Part of a powered hose reel on a greenhouse cart: the drum on which 130 m of spray hose is wound. 150 needed yearly.

Datum: the reel's axis, at mid-length.
- It is joined to two flat flanges whose inner faces are 110 mm to each side.
- The hose is 18 mm outside, wound twelve turns a layer in up to ten layers at 30 N. The full coil must stay under 600 mm across.
- The hose starts inside the drum, 74 mm from mid-length. It runs at right angles to a radial pipe, on a line 92.5 mm from the axis. Its swivel nut, 22 mm across flats, lies 15 to 30 mm along that line.
- The hose must come out into the first layer without a kink, and a spanner must reach the nut.
- Wet hose, spray and fertiliser.

Ten layers at 30 N squeeze the drum. Each turn takes 18.3 mm of length, so a 1.5 mm wall carries 10 × 30 / (18.3 × 1.5) = 11 MPa, which is little for stainless 304. That steel also stands the wet hose uncoated.

The diameter is 240 mm. Ten layers of about 17.8 mm then end at 595 mm, inside the limit. The 220 mm length fills the space between the flanges.

Spanner and hose each have their own opening, 28 mm wide with round ends and centred on the hose at 74 mm. One window for both would measure 62 mm along the axis and 140 mm round the drum, and would fail the hose that is wound over it. Some three turns of the first layer would cross a gap of 132 mm with nothing under them. The layers above could press them in by up to 120 × (1 − cos 33.4°) = 20 mm, onto the swivel nut, and they would kink and chafe on the cut edges.

The spanner's opening lies over the nut, 11 degrees from the radial pipe. It is 62 mm long along the axis, which gives the spanner room to swing, and leaves a 5 mm strip beside the flange. The turns cross only its 28 mm, and sink by at most 120 − √(120² − 14²) = 0.8 mm.

The hose's opening is 68 mm long round the drum, from 26.5 to 59.5 degrees. The hose's end goes in straight along its own line, on which the nut, 25.4 mm over its corners, passes the wall between 27.4 and 48.3 degrees. The hose itself crosses the wall some 31 to 46 degrees round, and has the rest of the opening to bend into the first layer. Only the first 12 mm lie open under the coil; from there on the hose fills the opening to within 5 mm at each side, too little for another turn to sink into.

The outer edges of both openings are rounded to 0.7 mm, since the hose lies on them.

The openings are laser-cut and their edges rounded in the flat; the sheet is then rolled and seam-welded, which needs no tube of this odd size.

The radial pipe and its elbow can't go in straight through the finished drum, since the spanner's opening starts 120 × sin 4.3° = 9 mm to one side of the pipe's line. The pipe must be screwed in and sealed before the second flange is welded on. A wet cloth round it keeps it cool meanwhile, as thread sealant stands only some 150 °C.

The part in CadQuery (millimetres):

```python
"""Reel core."""

import math
import cadquery as cq

SKIN = 1.5
REEL_X = 22
REEL_W = 220
CORE_D = 240
OPENING_W, EDGE_R = 28, 0.7
SPANNER_OPENING, HOSE_OPENING = (62, 11, 0), (68, 43, 90)  # length, degrees from the radial pipe, and how it lies: 0 along the axis, 90 round the drum
PIPE_TURN = 22  # the radial pipe stands so many degrees past -x
PORT_X = 96


core = (
    cq.Workplane("XY", origin=(0, 0, -REEL_W / 2))
    .circle(CORE_D / 2)
    .circle(CORE_D / 2 - SKIN)
    .extrude(REEL_W)
)

for length, turn, lie in (SPANNER_OPENING, HOSE_OPENING):
    angle = math.radians(PIPE_TURN - turn)
    out = (-math.cos(angle), -math.sin(angle), 0)
    opening = (
        cq.Workplane(cq.Plane(origin=(0, 0, PORT_X - REEL_X), xDir=(0, 0, 1), normal=out))
        .slot2D(length, OPENING_W, lie)
        .extrude(CORE_D)
    )
    core = core.cut(opening)

outside = core.faces("%CYLINDER").sort(lambda f: f.Area())[-1]
core = outside.edges(
    cq.selectors.BoxSelector((-CORE_D, -CORE_D, 1), (CORE_D, CORE_D, REEL_W / 2 - 1))
).fillet(EDGE_R)  # the openings' outer edges, on which the hose lies

result = core
```
